A small camera head hangs in a sealed dome and pans without end. The spindle carries it, turns it and lets its wires through. Heights are given from the top of the upper bearing, on the pan axis.

- Two 6802 bearings, 15 mm bore, fill the space from 0 to −10.
- Their outer rings are kept by screw heads 2.2 mm high, 11 mm and more from the axis. The ceiling is at +8.
- Drive: a 30-tooth pinion of module 0.8, its axis 36 mm away, teeth from +1 to +7. Pan runs at half the pinion's speed with 0.1 N m.
- The head clamps on from −13 to −22 with one M3 screw, at −19.
- A slip ring's rotor, 7.8 mm thick, enters from above and its wires leave below.
- A 3 × 2 mm magnet passes a home switch at 20 mm radius.
- The head weighs about 0.1 kg.
- 120 a year.

Gear, collar and journal are one piece of aluminium 6061-T6, so the gear runs true to the bearings without a joint. Journal and gear blank are turned in one chucking, then the teeth are hobbed. The load is small: 0.1 N m at 24 mm radius is 4 N on the teeth.

Half speed against 30 teeth means 60 teeth, 48 mm on the pitch circle. The gear is 4.5 mm wide, from +2.8 to +7.3. Below, it passes the bearing keepers' heads by 0.6 mm; above, it clears the ceiling by 0.7 mm.

A collar of 17.5 mm stands on the upper bearing's inner ring and hangs the head from it. The 15 mm journal runs through both bearings and on to −22, where the head slips over it. One radial M3 thread fixes the head.

The 8 mm bore takes the rotor, which is glued in. Its lower edge has a 1 mm chamfer, as the wires bend over it. The magnet sits in a 3.1 mm hole in the gear.

The model, in FreeCAD:

```python
"""Pan spindle, about the pan axis. z = 0 is the ceiling, so the top of the upper bearing is at z = -8."""

import math
import FreeCAD as App
import Part
from FreeCAD import Vector

EDGE = 0.5  # lead-in chamfers
PAN_BEARING = (15, 24, 5)
MAGNET_D = 3
CHAMBER_DEEP = 8
PAN_MODULE = 0.8
PAN_TEETH = 60
PAN_BACKLASH = 0.08
PAN_GEAR_TOP, PAN_GEAR_W, SPINDLE_COLLAR, SPINDLE_LOW, SPINDLE_BORE, SPINDLE_SCREW_Z, PAN_MAGNET_R = -0.7, 4.5, 17.5, -30, 8, -27, 20
UP = Vector(0, 0, 1)
FAR = Vector(0, 1, 0)


def gear_outline(module, teeth, backlash):
    """Involute teeth of 20 degrees, the first on +x."""
    pitch = module * teeth / 2
    base, tip, root = pitch * math.cos(math.radians(20)), pitch + module, pitch - 1.25 * module

    def involute(r):
        a = math.acos(min(base / r, 1))
        return math.tan(a) - a

    def half(r):
        return (math.pi * module / 2 - backlash) / (2 * pitch) + involute(pitch) - involute(r)

    def point(r, a):
        return Vector(r * math.cos(a), r * math.sin(a), 0)

    def spline(points):
        curve = Part.BSplineCurve()
        curve.interpolate(points)
        return curve.toShape()

    radii, step = [root + (tip - root) * k / 5 for k in range(6)], 2 * math.pi / teeth
    tooth = [
        spline([point(r, -half(r)) for r in radii]),
        Part.Arc(point(tip, -half(tip)), point(tip, 0), point(tip, half(tip))).toShape(),
        spline([point(r, half(r)) for r in reversed(radii)]),
        Part.Arc(point(root, half(root)), point(root, step / 2), point(root, step - half(root))).toShape(),
    ]
    edges = [edge.rotated(Vector(0, 0, 0), UP, k * 360 / teeth) for k in range(teeth) for edge in tooth]
    return Part.Face(Part.Wire(edges))


def rims(shape, diameter, *heights):
    """The circular edges of that diameter about z, at those heights."""
    circles = [e for e in shape.Edges if isinstance(e.Curve, Part.Circle)]
    return [e for e in circles if abs(e.Curve.Radius - diameter / 2) < 0.004 and math.hypot(e.Curve.Center.x, e.Curve.Center.y) < 0.01 and any(abs(e.Curve.Center.z - z) < 0.01 for z in heights)]


outline = gear_outline(PAN_MODULE, PAN_TEETH, PAN_BACKLASH)
gear = outline.translated(Vector(0, 0, PAN_GEAR_TOP - PAN_GEAR_W)).extrude(UP * PAN_GEAR_W)
collar = Part.makeCylinder(SPINDLE_COLLAR / 2, CHAMBER_DEEP + PAN_GEAR_TOP, Vector(0, 0, -CHAMBER_DEEP))
shaft = Part.makeCylinder(PAN_BEARING[0] / 2, PAN_GEAR_TOP - SPINDLE_LOW, Vector(0, 0, SPINDLE_LOW))
spindle = gear.fuse([collar, shaft]).removeSplitter()

bore = Part.makeCylinder(SPINDLE_BORE / 2, 1 - SPINDLE_LOW, Vector(0, 0, SPINDLE_LOW - 1))
spindle = spindle.cut(bore)
spindle = spindle.makeChamfer(EDGE, rims(spindle, PAN_BEARING[0], SPINDLE_LOW))
spindle = spindle.makeChamfer(2 * EDGE, rims(spindle, SPINDLE_BORE, SPINDLE_LOW))  # the leads bend over it

screw = Part.makeCylinder(3 / 2, PAN_BEARING[0], Vector(0, 0, SPINDLE_SCREW_Z), FAR)
magnet = Part.makeCylinder((MAGNET_D + 0.1) / 2, -SPINDLE_LOW, Vector(0, PAN_MAGNET_R, SPINDLE_LOW))
spindle = spindle.cut(screw).cut(magnet)

result = spindle
Part.show(result)
```
